We need a removable cover for the roof and rear of a cap press's head, which houses 240 V mains gear and the pivot. It should lift off upward, with screws worked from outside and no loose nuts. Warm air must leave at the rear, and fingers stay out.

Points are (forward of the pivot axis, above the head floor's top), in mm.

- Two coated side walls, 4 thick, stand 174 apart. Their upper edges run from (−69, 140) to (267, 203), and the cover should sit just inside them.
- Each wall has 5.5 mm holes at (277, 188) and (−24, 129).
- The front panel's roof begins at (318, 207.5).
- The floor ends at −58, and a deck inside ends at −54, 61 to 66 high.
- A grease nipple on the pivot axis reaches 134 high.

Plan for 150 covers a year.

Roof and rear wall are one sheet, with a fold where they meet instead of a joint. I use 1.5 mm steel, laser cut, folded and powder coated.

The cover is 173 mm wide, which leaves 0.5 mm to each wall for the coat and for lifting it out. Its rear wall stands 57 mm behind the pivot, clear of the deck, and ends 0.5 mm above the floor. The roof rises forward along the walls' upper edges and stops 1 mm short of the front panel.

Four tabs, 18 mm wide, are folded down inside the walls. Each carries a pressed-in M5 clinch nut behind one of the wall's holes. The screws go in from outside, and the nuts come away with the cover.

Twenty slots of 28 x 3 mm sit in the upper half of the rear wall and let warm air out. Together they open about 1,640 mm², and none is wide enough for a finger. The roof rises forward, so the warmest air stays under its front, up to 83 mm above the top slots.

With mains gear under it, the cover must have an earth connection. Without one a loose wire could make it live, since the coat keeps its screws from earthing it reliably. So an M4 x 12 stud is welded under the roof before coating, 190 mm forward of the rear fold along the roof and 45 mm right of the middle. Its thread and seat stay free of the coat. I ask the designer of the head's wiring for a 1 mm² green-yellow lead to it from the head's earth terminal, with enough slack to undo its nut while the cover is raised.

The model, in build123d:

```python
"""Top cover. The pivot is the z axis, forward is -y, and the head floor's top is at z = 427."""

from math import radians, sin, tan
from build123d import *

SIDES = (1, -1)
COVER_T = 1.5
HEAD_IN = 87
FLOOR_Z = 419
FLOOR_T = 8
HEAD_REAR = 55
FLOOR_TOP = FLOOR_Z + FLOOR_T
COVER_SCREWS = [(-277, 615), (24, 556)]
PANEL_HALF = HEAD_IN - 0.5  # covers and their tabs slide in between the coated side plates
ROOF, ROOF_SEAM = [(HEAD_REAR + 2, 566), (-250, 624.5)], (-317, 634)
REAR_VENT, REAR_VENT_Z, REAR_VENT_GRID = (28, 3), 528, (36, 10, 4, 5)
ROOF_EARTH = (45, 190)  # right of the middle, and forward of the rear fold along the roof
EARTH_STUD = [(5.5, 1), (4, 12)]  # M4 weld stud: diameter and height of its flange and its thread, both kept free of the coat
X, Y, Z = Vector(1, 0, 0), Vector(0, 1, 0), Vector(0, 0, 1)
DOWN = (Align.CENTER, Align.CENTER, Align.MAX)


def outline(*corners):
    """A face through corners (x, y) or (x, y, radius)."""
    points, runs = [Vector(*c[:2]) for c in corners], []
    for k, corner in enumerate(corners):
        p = points[k]
        if len(corner) < 3 or not corner[2]:
            runs.append([p])
            continue
        a, b = (points[k - 1] - p).normalized(), (points[(k + 1) % len(points)] - p).normalized()
        half, r = radians(a.get_angle(b)) / 2, corner[2]
        runs.append([p + a * (r / tan(half)), p + (a + b).normalized() * (r / sin(half) - r), p + b * (r / tan(half))])
    edges = []
    for before, run in zip(runs[-1:] + runs, runs):
        if (run[0] - before[-1]).length > 1e-6:
            edges.append(Edge.make_line(before[-1], run[0]))
        if len(run) == 3:
            edges.append(Edge.make_three_point_arc(*run))
    face = Face(Wire(edges))
    return face if face.normal_at().Z > 0 else -face


def folded(t, r, *path):
    """The section of a sheet t thick that lies left of path, bent with the inside radius r."""
    points = [Vector(*p) for p in path]
    ways = [(b - a).normalized() for a, b in zip(points, points[1:])]
    near, far = [], []
    for p, a, b in zip(points, ways[:1] + ways, ways + ways[-1:]):
        q, turn = p + Z.cross(a + b) * (t / (1 + a.dot(b))), a.cross(b).Z
        radii = (0, 0) if abs(turn) < 1e-9 else (r + t, r) if turn > 0 else (r, r + t)
        near.append((p.X, p.Y, radii[0]))
        far.append((q.X, q.Y, radii[1]))
    return outline(*near, *far[::-1])


def drill(d, points, plane=Plane.XY, depth=None):
    """Holes in the part being built: right through, or from the plane down to depth."""
    with Locations(*[plane.location * Pos(*p) for p in points]):
        Cylinder(d / 2, depth or 2000, align=DOWN if depth else Align.CENTER, mode=Mode.SUBTRACT)


def prism(face, plane, start, end, mode=Mode.ADD):
    """Extrudes the face, drawn on the plane, from start to end along its normal."""
    extrude(plane.offset(start) * face, end - start, dir=plane.z_dir, mode=mode)


def facing(x, y, z, way=Z, across=None):
    """A plane at a point; its x is the machine's x, or y on a side wall."""
    return Plane((x, y, z), x_dir=across or (Y * way.X if abs(way.X) > 0.99 else X), z_dir=way)


def side_tabs(a, b, screw, width=18):
    """Folds a tab for a clinch nut down from each edge of the cover's face that runs from a to b (y, z)."""
    along = (Vector(0, *b) - Vector(0, *a)).normalized()
    inward, to_screw = X.cross(along), Vector(0, *screw) - Vector(0, *a)
    drop = to_screw.dot(inward)
    for s in SIDES:
        plane = Plane(Vector(0, *a) + along * to_screw.dot(along), x_dir=X * s, z_dir=(X * s).cross(inward))
        prism(outline((PANEL_HALF - 4, -1), (HEAD_IN, -1), (HEAD_IN, 2), (PANEL_HALF - 4, 2)), plane, -width / 2 - COVER_T, width / 2 + COVER_T, Mode.SUBTRACT)
        prism(folded(COVER_T, COVER_T, (PANEL_HALF - 6, 0), (PANEL_HALF, 0), (PANEL_HALF, drop + 8)), plane, -width / 2, width / 2)
    drill(CLINCH_NUTS[5][0], [screw], Plane.YZ)


CLINCH_NUTS = {4: (5.4, 7.9, 2), 5: (6.4, 8.7, 2), 6: (8.7, 11, 4)}  # shank, outside, height

path = [(HEAD_REAR + 2, FLOOR_TOP + 0.5), *ROOF, ROOF_SEAM]
with BuildPart() as cover:
    prism(folded(COVER_T, COVER_T, *path), Plane.YZ, -PANEL_HALF, PANEL_HALF)
    side_tabs(path[2], path[3], COVER_SCREWS[0])
    side_tabs(path[1], path[2], COVER_SCREWS[1])
    with BuildSketch(facing(0, HEAD_REAR + 2, REAR_VENT_Z, Y)):
        with GridLocations(*REAR_VENT_GRID):
            SlotOverall(*REAR_VENT)
    extrude(amount=-COVER_T, mode=Mode.SUBTRACT)
    under_roof = facing(0, *ROOF[0], X.cross(Vector(0, *ROOF[1]) - Vector(0, *ROOF[0])).normalized())
    for d, high in EARTH_STUD:  # drawn from half the sheet's depth, so that stud and roof are one solid
        with Locations(under_roof.location * Pos(*ROOF_EARTH, COVER_T + high)):
            Cylinder(d / 2, high + COVER_T / 2, align=DOWN)

result = cover.part
```
